We need the piece that holds three turning road axles under one edge of a small tracked vehicle's wooden deck. Take the deck's underside as height zero and the piece's outer face as the side datum.

- Axles: 3 mm steel, 100 mm long, centred 4.2 mm below the deck at −29.5, 0 and +29.5 mm along it. They are pushed in endways.
- Wheels: hub ends of 6.2 mm diameter run 0.3 mm outside the outer face and locate the axle sideways.
- Deck: 5.5 mm thick, with 2 mm pilot holes at ±24.8 mm, 7 mm inboard of the face.
- Load: with the vehicle rocking on one wheel, 5.5 N upward at an axle, or 1.5 N downward on the opposite side.
- Room: nothing lower than 10 mm below the deck.

Use is indoors and dry, at under 100 rpm. We need 100,000 a year, so avoid moving parts in any tool.

Each axle has to be held from above and below, yet a round cross hole would need a slide in the mould. I split the bearing instead.

The outer web, 1.8 mm thick and 8.3 deep, has slots open toward the deck with a 3.2 mm round bottom; these stop the axle dropping. Just behind, 1.2 mm saddles hang from the flange and cover the axle's upper half. Blades from above form the slots and the other mould half forms the saddles, so the tool simply opens and shuts.

The saddles carry the weight: 5.5 N / (3 × 1.2) = 1.5 MPa, little for ABS. The web's face around each slot is the stop for the wheel hub.

An 11 mm wide, 1.4 mm thick flange takes two 2.9 mm screws from below through 3.2 mm holes. The piece is 69 mm long. Two more slots and saddles, at ±9.8 mm, offer other axle positions.

The model, in FreeCAD:

```python
"""Axle carrier."""

import FreeCAD as App
import Part
from FreeCAD import Vector
from math import radians, tan

PLATE_T = 5.5
DECK = 23.5  # top of the plate above the floor
BELLY = DECK - PLATE_T
ROAD_PITCH = 29.5
ROAD_Z = 13.8
AXLE_HOLE = 3.2
DRAFT = 0.6
WOOD_CLEAR = 3.2
CARRIER_Y, CARRIER_L, CARRIER_H, CARRIER_WEB = 29.5, 69, 8.3, 1.8
CARRIER_FLANGE_W, CARRIER_FLANGE_T = 11, 1.4
CARRIER_SLOTS = [k * ROAD_PITCH / 3 for k in (-3, -1, 0, 1, 3)]
SLOT_DEPTH, SADDLE_T, SADDLE_W = 3.8, 1.2, 5.2
CARRIER_SCREW_X, CARRIER_SCREW_Y = 24.8, 22.5


def lean(height):
    """What the draft takes off a wall of that height."""
    return abs(height) * tan(radians(DRAFT))


def drafted_bar(width, height):
    """A bar of the carrier's length, hanging from z = 0 and drafted on all four sides."""
    d = lean(height)
    x = CARRIER_L / 2
    bar = Part.makeWedge(-x, 0, 0, d, -x + d, x, height, width, width - d, x - d)
    # the wedge narrows along +y: turn that way down
    return bar.rotated(Vector(0, 0, 0), Vector(1, 0, 0), -90)


def carrier_blank():
    """The carrier before its slots: origin on the plate's underside at the outer face, y inward."""
    web = drafted_bar(CARRIER_WEB, CARRIER_H)
    flange = drafted_bar(CARRIER_FLANGE_W, CARRIER_FLANGE_T)
    # saddles behind the slots take the vehicle's weight off the axles
    saddles = []
    for x in CARRIER_SLOTS:
        saddle = Part.makeBox(SADDLE_W, SADDLE_T, BELLY - ROAD_Z - 1,
                              Vector(x - SADDLE_W / 2, SLOT_DEPTH, ROAD_Z - BELLY))
        axle = Part.makeCylinder(AXLE_HOLE / 2, SADDLE_T,
                                 Vector(x, SLOT_DEPTH, ROAD_Z - BELLY), Vector(0, 1, 0))
        saddles.append(saddle.cut(axle))
    return web.multiFuse([flange] + saddles).removeSplitter()


drop = BELLY - ROAD_Z


def axle_slot(x):
    """Cutter for one slot: round at the axle, open at the top, starting 1 mm outside the web."""
    r = AXLE_HOLE / 2
    left, right = Vector(x - r, -1, -drop), Vector(x + r, -1, -drop)
    top_right = Vector(x + r + lean(drop), -1, 0)
    top_left = Vector(x - r - lean(drop), -1, 0)
    profile = Part.Wire([
        Part.Arc(left, Vector(x, -1, -drop - r), right).toShape(),
        Part.LineSegment(right, top_right).toShape(),
        Part.LineSegment(top_right, top_left).toShape(),
        Part.LineSegment(top_left, left).toShape(),
    ])
    return Part.Face(profile).extrude(Vector(0, SLOT_DEPTH + 1, 0))


cutters = [axle_slot(x) for x in CARRIER_SLOTS]
for k in (-1, 1):
    cutters.append(Part.makeCylinder(WOOD_CLEAR / 2, CARRIER_H + 2,
                                     Vector(k * CARRIER_SCREW_X, CARRIER_Y - CARRIER_SCREW_Y, -CARRIER_H - 1)))

carrier = carrier_blank()
for cutter in cutters:
    carrier = carrier.cut(cutter)

result = carrier.removeSplitter()
Part.show(result)
```
